A drone's arm folds sideways for transport. This is the fixed half of the joint, 6,000 a year. Origin: on the arm's axis at the joint face, x outward, z along the hinge direction, which leans 15° from vertical, its top towards +y.

- It is fixed to a 40 × 1.5 mm tube that ends at x = −4; three leads pass through.
- Hinge: M5 bolt at x = 7.5, y = −26. The moving half's lug with its washers is 16 mm high; an 8 mm bush must slide in the upper side.
- The moving half has a barrel of radius 19.1 mm at x = 7.5, growing to 19.7 mm at x = 35, with a slimmer nose.
- A hand-turned sleeve locks the straight arm. Its 2.5° cone has a radius of 24.0 mm at x = 22, narrowing outward; opened, it starts at x = 38.
- Folded by 120°, a 12 mm high horn on the moving half needs a stop near y = −26, inward of the joint face.
- Loads: 150 N upward at x = 396 when locked; 20 N m on the stop.
- An eye below for a tie-down cord.
- Outdoors, with chemical mist.

Locked, the joint carries 150 N × 0.396 m = 59 N m. I keep that off the hinge with a half-round tongue, 35 mm long, that lies on the barrel and is wedged by the sleeve's cone. It is about 6 mm thick at its root, with 4 mm fillets, and ends 3 mm short of the opened sleeve.

Tongue, lugs, stop and eye in one piece at 6,000 a year call for die-cast A380. The socket is then bored to 40.2 mm for a 0.1 mm bond line, 42 mm deep, and an M4 cross bolt backs the glue. The lugs are milled flat to 6 mm, and the pivot is drilled in line. They stand 16.2 mm apart, as 16.0 mm would leave the moving half's lug and washers no play. The extra 0.2 mm lies at the upper lug, where the sliding bush takes it up.

A gusset 30 mm long stands behind each lug. Between the gussets, which are 13.4 mm apart at the joint face, a pad 6 mm long stops the horn. The eye hangs plumb, 40 mm below the axis.

The stress at 150 N is estimated at 127 MPa against a yield of 160. The margin is thin, so strength and fatigue need testing. Paint keeps the mist off the cast faces. It can't stay on the milled lugs, in the pivot's holes or where sleeve and barrel bear on the tongue, nor in the socket, where the glue would hold only to the paint. So the part also needs a conversion coat after machining, with these faces masked from the paint. Under the sleeve that coat soon wears off, so the tongue must be rinsed after spraying and checked for pitting.

The part in CadQuery (millimetres):

```python
"""Fold fork. The fixed half of a fold: a slim collar on the inner tube, two hinge lugs with the stop pad between them, a lug underneath, and the tongue that the sleeve wedges."""

import math
import cadquery as cq

LEAD_IN = 0.6
CLOCK_HOLE_D = 4.1  # close on an M4 bolt that clocks a fitting on its tube
INNER_D = 40
TUBE_WALL = 1.5
FOLD_LEAN = 15
PIVOT_X, PIVOT_Y = 7.5, -26
BOND = 0.1  # bond line in a bored socket
DIE_DRAFT, DIE_CORE_DRAFT, LUG_DRAFT, DIE_STOCK = 0.9, 1.3, 2.5, 0.3  # on the die-cast fold fittings
FORK_L, FORK_R, FORK_MOUTH_R, FORK_FLOOR, FORK_BOLT_X, FORK_PAD = 46, 25, 22.3, 4, -30, 24
FORK_LUG_T, FORK_LUG_FOOT, GUSSET_TOE_W = 6, -30, 4
LUG_PLAY = 0.2  # between the upper lug and the washer under it; the sliding bush takes it up
LUG_ROOT_R, KEEL_ROOT_R, TONGUE_ROOT_R = 1, 8, 4  # fillets at the hinge lugs, the toe of the lug underneath and the tongue's edges
KEEL_DROP, KEEL_R, KEEL_T, KEEL_FOOT, KEEL_EYE_D = 40, 6, 5, (-18, 12), 5  # the lug under each fold
GATE_PAD = (4, 8)  # the flat on the fork that its gate is trimmed from
TONGUE_L, TONGUE_TAPER = 35, 2.5
KNUCKLE_R = 19.7
KNUCKLE_H = 14
STOP_PAD_L = 6
PIVOT_HOLE_D, PIVOT_WASHER, PIVOT_BUSH = 5.1, (5.3, 12, 1), (5.1, 8, 7)  # the bush slides in the upper lug, so the bolt squeezes the knuckle and not the fork
PIVOT_BUSH_HOLE_D = PIVOT_BUSH[1] + 0.1


def sin(degrees):
    return math.sin(math.radians(degrees))


def cos(degrees):
    return math.cos(math.radians(degrees))


def tan(degrees):
    return math.tan(math.radians(degrees))


def turned(points):
    """A closed outline of x and radius, turned about the x axis."""
    return cq.Workplane("XY").polyline(points).close().revolve(360, (0, 0, 0), (1, 0, 0))


def about_x(body, degrees):
    return body.rotate((0, 0, 0), (1, 0, 0), degrees)


def rib(start, end):
    """A rib along x between two rectangles, each given as x, inner y, outer y, width."""
    wires = [
        cq.Wire.makePolygon(
            [cq.Vector(x, y0, -w / 2), cq.Vector(x, y1, -w / 2), cq.Vector(x, y1, w / 2), cq.Vector(x, y0, w / 2)],
            close=True,
        )
        for x, y0, y1, w in (start, end)
    ]
    return cq.Workplane(obj=cq.Solid.makeLoft(wires, True))


LUG_Z = KNUCKLE_H / 2 + PIVOT_WASHER[2]


def tongue_radius(x):
    return FORK_R - x * tan(TONGUE_TAPER)


def barrel_radius(x):
    """The moving half's barrel has the draft of the tongue's bore, so behind its slimmer nose the two meet as far as the tongue's end."""
    return KNUCKLE_R - (TONGUE_L - x) * tan(DIE_CORE_DRAFT)


def socket_radii(diameter, depth, bored, stock, draft):
    """A tube's socket at its floor and at its mouth: bored straight, or as its core leaves it."""
    seat = diameter / 2 + BOND
    return (seat, seat) if bored else (seat - stock - depth * tan(draft), seat - stock)


EAR_Y = PIVOT_Y - PIVOT_X
KEEL = 90 + FOLD_LEAN  # the lug under the fold hangs plumb: y up, z across the arm


def fork_lug(machined):
    """A round-nosed hinge lug on the fork's end face, about its own middle plane: milled flat, or as cast."""
    half = FORK_LUG_T / 2 + DIE_STOCK * (not machined)
    foot, nose = half + 2 * PIVOT_X * tan(LUG_DRAFT) * (not machined), 2 * PIVOT_X + 1
    ends = [(PIVOT_X * (1 + sin(LUG_DRAFT)), PIVOT_Y + way * PIVOT_X * cos(LUG_DRAFT)) for way in (1, -1)]
    roots = [(0, y + way * x * tan(LUG_DRAFT)) for (x, y), way in zip(ends, (1, -1))]
    lug = (
        cq.Workplane("XY")
        .workplane(offset=-FORK_LUG_T)
        .moveTo(*ends[0])
        .threePointArc((2 * PIVOT_X, PIVOT_Y), ends[1])
        .lineTo(*roots[1])
        .lineTo(*roots[0])
        .close()
        .extrude(2 * FORK_LUG_T)
    )
    cheek = (
        cq.Workplane("XZ")
        .workplane(offset=-60)
        .polyline([(0, foot), (nose, half), (nose, 2 * FORK_LUG_T), (0, 2 * FORK_LUG_T)])
        .close()
        .extrude(120)
    )
    if machined:
        cheek = cheek.edges("|Y").edges("<X").edges("<Z").fillet(LUG_ROOT_R)
    return lug.cut(cheek).cut(cheek.mirror("XY"))


def fork_keel():
    """The pointed lug under the collar."""
    thin = KEEL_T / 2 + KEEL_FOOT[0] * tan(LUG_DRAFT)
    ends = [(way * KEEL_R * cos(25), -KEEL_DROP - KEEL_R * sin(25)) for way in (-1, 1)]
    side = (
        cq.Workplane("XY")
        .workplane(offset=-KEEL_T)
        .moveTo(*ends[0])
        .threePointArc((0, -KEEL_DROP - KEEL_R), ends[1])
        .lineTo(KEEL_FOOT[1], 2 - FORK_R)
        .lineTo(KEEL_FOOT[0], 2 - FORK_R)
        .close()
        .extrude(2 * KEEL_T)
    )
    section = (
        cq.Workplane("XZ")
        .workplane(offset=-60)
        .polyline([(KEEL_FOOT[0], -thin), (0, -KEEL_T / 2), (-KEEL_FOOT[0], -thin), (-KEEL_FOOT[0], thin), (0, KEEL_T / 2), (KEEL_FOOT[0], thin)])
        .close()
        .extrude(120)
    )
    return side.intersect(section)


machined = True

floor, mouth = socket_radii(INNER_D, FORK_L - FORK_FLOOR, machined, DIE_STOCK, DIE_CORE_DRAFT)
way, lean, ear = INNER_D / 2 - TUBE_WALL - 1, tan(DIE_DRAFT), 2 * DIE_STOCK - EAR_Y
levels = [(0, 0, side * (LUG_Z + FORK_LUG_T / 2)) for side in (1, -1)]

fork = turned([(0, 0), (0, barrel_radius(0)), (TONGUE_L, barrel_radius(TONGUE_L)), (TONGUE_L, tongue_radius(TONGUE_L)), (0, FORK_R), (-FORK_L, FORK_MOUTH_R), (-FORK_L, 0)])
fork = fork.union(about_x(fork_keel(), KEEL))
keel_toe = (KEEL_FOOT[1], FORK_R * sin(FOLD_LEAN), -FORK_R * cos(FOLD_LEAN))
fork = fork.edges(cq.selectors.NearestToPointSelector(keel_toe)).fillet(KEEL_ROOT_R)

open_side = (  # leaves the half-round tongue
    cq.Workplane("XY")
    .workplane(offset=-FORK_L)
    .polyline([(0, 1.5), (0, -FORK_L), (FORK_L, -FORK_L), (FORK_L, 1.5 + FORK_L * tan(LUG_DRAFT))])
    .close()
    .extrude(2 * FORK_L)
    .edges("|Z")
    .edges("<X")
    .edges(">Y")
    .fillet(TONGUE_ROOT_R)
)
fork = fork.cut(open_side)

for x, y, z in levels:
    fork = fork.union(fork_lug(machined).translate((x, y, z + LUG_PLAY * (z > 0))))

# a gusset behind each lug, and the stop pad between them
gusset = rib((0, way, ear, FORK_LUG_T + 2 * (LUG_ROOT_R + DIE_STOCK)), (FORK_LUG_FOOT, way, way + 1, GUSSET_TOE_W))
for level in levels:
    fork = fork.union(about_x(gusset.translate(level), 180))
stop_pad = rib(*[(x, way, -PIVOT_Y - (PIVOT_X - x) * tan(LUG_DRAFT), 2 * LUG_Z) for x in (0, -STOP_PAD_L)])
fork = fork.union(about_x(stop_pad, 180))

# flats for the cross bolt
flat = rib((0, way, FORK_PAD - FORK_BOLT_X * lean, 9), (FORK_BOLT_X - 6, way, FORK_PAD - 6 * lean, 7.5))
fork = fork.union(about_x(flat, 90)).union(about_x(flat, -90))
fork = fork.union(rib((0, way, FORK_R + DIE_STOCK, GATE_PAD[1]), (-GATE_PAD[0], way, FORK_R + DIE_STOCK - GATE_PAD[0] * lean, GATE_PAD[1] - 0.5)))

fork = fork.cut(turned([(0, 0), (0, way), (-FORK_FLOOR, way + 0.3), (-FORK_FLOOR, floor), (LEAD_IN - FORK_L, mouth), (-FORK_L, mouth + LEAD_IN), (-FORK_L, 0)]))

if machined:
    fork = fork.cut(cq.Workplane("XY", origin=(PIVOT_X, PIVOT_Y, -30)).circle(PIVOT_HOLE_D / 2).extrude(60))
    fork = fork.cut(cq.Workplane("XY", origin=(PIVOT_X, PIVOT_Y, 0)).circle(PIVOT_BUSH_HOLE_D / 2).extrude(30))
    fork = fork.cut(cq.Workplane("XY", origin=(FORK_BOLT_X, 0, -30)).circle(CLOCK_HOLE_D / 2).extrude(60))
    keel_eye = cq.Workplane("XY", origin=(0, -KEEL_DROP, -KEEL_T)).circle(KEEL_EYE_D / 2).extrude(2 * KEEL_T)
    fork = fork.cut(about_x(keel_eye, KEEL))

result = fork
```
